- Top beam of a hand press: it carries the lever's pivot and guides the ram below.
- Datum: middle of its underside, x along the beam.
- Columns at x = ±60: 16 mm shanks, with 13.95 mm necks that rise 4 mm into the beam and M8 threads up the axis.
- Two ram guide pins, 6.96 mm across, slide through at x = ±24, without grease.
- Two 8 mm bolts rise from the ram at x = ±41. At rest their heads' undersides are 93 mm up. Return springs under them, 11.5 mm outside, need a fitted length of 88 mm.
- Lever: two plates on a 6 mm cross pin, 9.5 mm up, one each side, 20.5 mm apart. At rest they lean 49.3° above the horizontal, their straight lower edges 5.5 mm from the pivot axis, and need a stop.
- Load: 2.3 kN upwards at the pivot.
- 1,500 a year.

This beam spans 120 mm with the load in the middle. A C45 bar 20 wide and 25 high gives about 38 MPa at the pivot hole, and fits between the lever plates with 0.25 mm a side. It is sawn from bright flat to 145 mm, milled, reamed, blackened and oiled.

The columns' necks enter reamed 14 mm sockets, and M8 cap screws sit in counterbores 9 mm deep.

The guide holes are 9 mm, for bought PTFE-lined bushes pressed in from each end, which run dry.

The springs' length puts their seats 5 mm above the underside, so the 13 mm counterbores go 20 mm deep.

A 5 mm dowel through the beam stops both plates. It sits 15.5 mm along the lever from the pivot and 8 mm below its line, which is the plates' 5.5 mm plus the pin's radius. Only about 0.8 mm of steel is left between this hole and the nearest guide hole, the thinnest wall in the part.

The model, in CadQuery:

```python
"""Crown. Guides the ram, seats its springs and carries the handle."""

import math

import cadquery as cq

UNDERSIZE = 0.02
CLEAR = {5: 5.5, 6: 6.6, 8: 9}
DIE_X = 60  # middle of the beam to each column
COLUMN_M = 8
NECK_D = 14
SOCKET_H = 4
CROWN_L, BAR_W, BAR_H, BAR_R = 145, 20, 25, 5  # length, width, height and corner radius
HEAD_SEAT_D, HEAD_SEAT_H = 14, 9
SPRING_SEAT_D, SPRING_SEAT_H, BOLT_HOLE = 13, 20, 8.5
PIVOT_D, PIVOT_H = 6, 9.5
REST_D = 5
REST_ALONG = 15.5
BUSH_D = 9
LEAN = math.radians(49.3)  # above the horizontal, at rest
CAM_R = 22
THROW = 16.5
GUIDE_X = 24
BOLT_X = 41
REST_ACROSS = THROW - CAM_R - REST_D / 2
REST_X = REST_ALONG * math.cos(LEAN) - REST_ACROSS * math.sin(LEAN)
REST_H = REST_ALONG * math.sin(LEAN) + REST_ACROSS * math.cos(LEAN)


def pair(x, centre=0):
    return [(centre - x, 0), (centre + x, 0)]


crown = (
    cq.Workplane("XY")
    .box(CROWN_L, BAR_W, BAR_H, centered=(True, True, False))
    .edges("|Z")
    .fillet(BAR_R)
)
crown = (
    crown.faces(">Z")
    .workplane(origin=(0, 0, 0))
    .pushPoints(pair(DIE_X))
    .cboreHole(CLEAR[COLUMN_M], HEAD_SEAT_D, HEAD_SEAT_H)
    .pushPoints(pair(BOLT_X))
    .cboreHole(BOLT_HOLE, SPRING_SEAT_D, SPRING_SEAT_H)
    .pushPoints(pair(GUIDE_X))
    .hole(BUSH_D)
)
crown = (
    crown.faces("<Z")
    .workplane(origin=(0, 0, 0))
    .pushPoints(pair(DIE_X))
    .circle(NECK_D / 2)
    .cutBlind(-SOCKET_H)
)
crown = (
    crown.faces("<Y")
    .workplane(origin=(0, 0, 0))
    .pushPoints([(0, PIVOT_H)])
    .hole(PIVOT_D)
    .pushPoints([(REST_X, PIVOT_H + REST_H)])
    .hole(REST_D - UNDERSIZE)
)

result = crown
```
